- Job: stop a robot's wheel from throwing dirt at the circuit boards. The plastic lower body is raised past the axle, so its wheel arch has a slot, up to 54 mm wide and open at the top. This part closes the slot above the chassis.
- Datum: floor under the robot's middle; x fore and aft, y outboard, z up. The wheel's axis is at x 0, z 40.
- Chassis plate: 3 mm thick, top at z 69, holes of 3.4 mm at x ±47, y 152. Its wheel opening spans x ±42 from y 144 outward.
- Arch, on the side away from the wheel: radius 47.5 about the axis. Its inner wall stands at y 145.5 at axle height and leans 3° outboard going up. It slides up inside this part.
- Body's side wall: inner face at y 171.
- Dust and thread, -10 to 55 °C; no working load.
- 6,000 a year.

This is a thin curved skin that must follow another moulding closely, so it is injection moulded in ABS.

The inside is the arch's own shape moved out by 0.3 mm: radius 47.8. That leaves thread and grit little way through, and still lets the body slide up. The wall is 2 mm thick and ends at y 170.5, 0.5 mm short of the side wall. It keeps the arch's 3° lean, which also frees it from the core.

The inner wall meets the chassis just outboard of the opening's edge. A foot 64 mm long therefore reaches back to y 141 and laps the plate by 3 mm.

Ears beside the arch carry two bosses, 7 mm across and 8 mm high, over the chassis holes. Their 2.4 mm bores take thread-forming screws from below, so no nuts are needed.

The model, in CadQuery:

```python
"""Arch cover. Stands on the chassis over the right wheel's arch, and shuts the slot by which the axle came in."""

from math import radians, tan
import cadquery as cq

WIDTH = 356
WALL = 2.5
ARCH_R = 45
WELL_Y = 148
COVER_T, COVER_GAP, COVER_END, COVER_LIP = 2, 0.3, 170.5, (64, 141)  # arch cover; its lip's length and inner edge
COVER_SCREW, COVER_BOSS = (47, 152), (7, 8)
TYRE_D = 80
AXLE_Z = TYRE_D / 2
CHASSIS_Z = 66
CHASSIS_T = 3
CHASSIS_TOP = CHASSIS_Z + CHASSIS_T


def drafted(d, height, draft=1.0):
    """A boss or core pin that is d across where it stands, and narrows away from there (widens, if draft is negative)."""
    return cq.Solid.makeCone(d / 2, d / 2 - height * tan(radians(draft)), height)


def well_form(grow, end):
    """The right wheel's arch above the chassis, from its drafted inner wall out to end."""
    radius = ARCH_R + grow
    top = AXLE_Z + radius + 1
    inner = WELL_Y - grow
    side = (
        cq.Workplane("YZ")
        .polyline([
            (inner + (CHASSIS_TOP - AXLE_Z) * tan(radians(3)), CHASSIS_TOP),
            (end, CHASSIS_TOP),
            (end - (top - CHASSIS_TOP) * tan(radians(1)), top),
            (inner + (top - AXLE_Z) * tan(radians(3)), top),
        ])
        .close()
        .extrude(2 * radius, both=True)
    )
    return (
        cq.Workplane("XZ", origin=(0, end + 1, AXLE_Z))
        .circle(radius)
        .extrude(WIDTH / 4)
        .intersect(side)
    )


(x, y), (boss_d, boss_h), (lip_l, lip_y) = COVER_SCREW, COVER_BOSS, COVER_LIP
base = cq.Workplane("XY", origin=(0, 0, CHASSIS_TOP))
screws = base.pushPoints([(-x, y), (x, y)])

flange = base.center(0, y).slot2D(2 * x + boss_d + 2, boss_d + 2).extrude(COVER_T)
lip = (
    base.center(0, (lip_y + y) / 2)
    .rect(lip_l, y - lip_y)
    .extrude(COVER_T)
    .edges("|Z")
    .fillet(2)
)

result = (
    well_form(WALL + COVER_GAP + COVER_T, COVER_END)
    .union(flange)
    .union(lip)
    .union(screws.eachpoint(lambda loc: drafted(boss_d, boss_h).moved(loc), True))
    .cut(screws.eachpoint(lambda loc: drafted(2.4, boss_h, 0.6).moved(loc), True))
    .cut(well_form(WALL + COVER_GAP, WIDTH / 2 + 5))
)
```
